An M6 × 1 adjusting screw at the rear of a pair of locking pliers pushes rearward with 1.3 kN, and this part passes that push into the sheet-steel handle. The handle's tail is 1.52 mm case-hardening steel, 16MnCr5, wrapped to 7 mm inside and 10 mm outside with a 2 mm gap along it; with its end face as datum, the screw's knob comes as close as 13.6 mm behind it, and the screw's thread starts 0.8 mm behind it at the widest setting. The joint must stay true to the screw's axis, handle and neck are hardened together, and 200,000 are needed a year for damp toolboxes.

The tail has a gap along it and can't hold a thread, so the thread gets a seamless ring of its own. It is cold-headed and pierced from 16MnCr5, the handle's own steel, so the two can be welded, tapped, case-hardened and nickel plated as one.

A spigot 7 mm across and 1.5 mm long enters the tail, centres the neck and backs the weld. The collar behind it is 10.04 mm across, flush with the outside of the sheet, and tapers to 8 mm within 2.5 mm.

The neck ends 7.9 mm behind the tail's face, which leaves 5.7 mm to the knob at its closest. With the spigot the thread is 9.4 mm long, and 7.1 mm of it still engages at the widest setting, more than one diameter. The 8 mm part carries 1,300 N on π/4 × (8² − 6²) = 22 mm², or 59 MPa.

CAD program (CadQuery, mm):

```python
"""Neck."""

import cadquery as cq

SHEET = 1.52
NECK_X = 81.5
HANDLE_END = 89.4
NECK_D = 8
COLLAR_L = 2.5
SPIGOT_D, SPIGOT_L = 7, 1.5  # the tail is closed round it, which centres the neck and backs the weld
COLLAR_D = SPIGOT_D + 2 * SHEET
THREAD_D = 6


def neck_profile(bore):
    """Half the neck, from the face that is welded."""
    length = HANDLE_END - NECK_X
    return [(bore / 2, -SPIGOT_L), (SPIGOT_D / 2, -SPIGOT_L), (SPIGOT_D / 2, 0), (COLLAR_D / 2, 0),
            (NECK_D / 2, COLLAR_L), (NECK_D / 2, length), (bore / 2, length)]


neck = (
    cq.Workplane("XZ")
    .polyline(neck_profile(THREAD_D))
    .close()
    .revolve(360, (0, 0, 0), (0, 1, 0))
)
neck = neck.edges("%CIRCLE").filter(lambda e: abs(e.Center().z - COLLAR_L) < 0.01).fillet(3)
neck = neck.faces(">Z").edges(cq.selectors.RadiusNthSelector(-1)).fillet(0.4)

result = neck
```
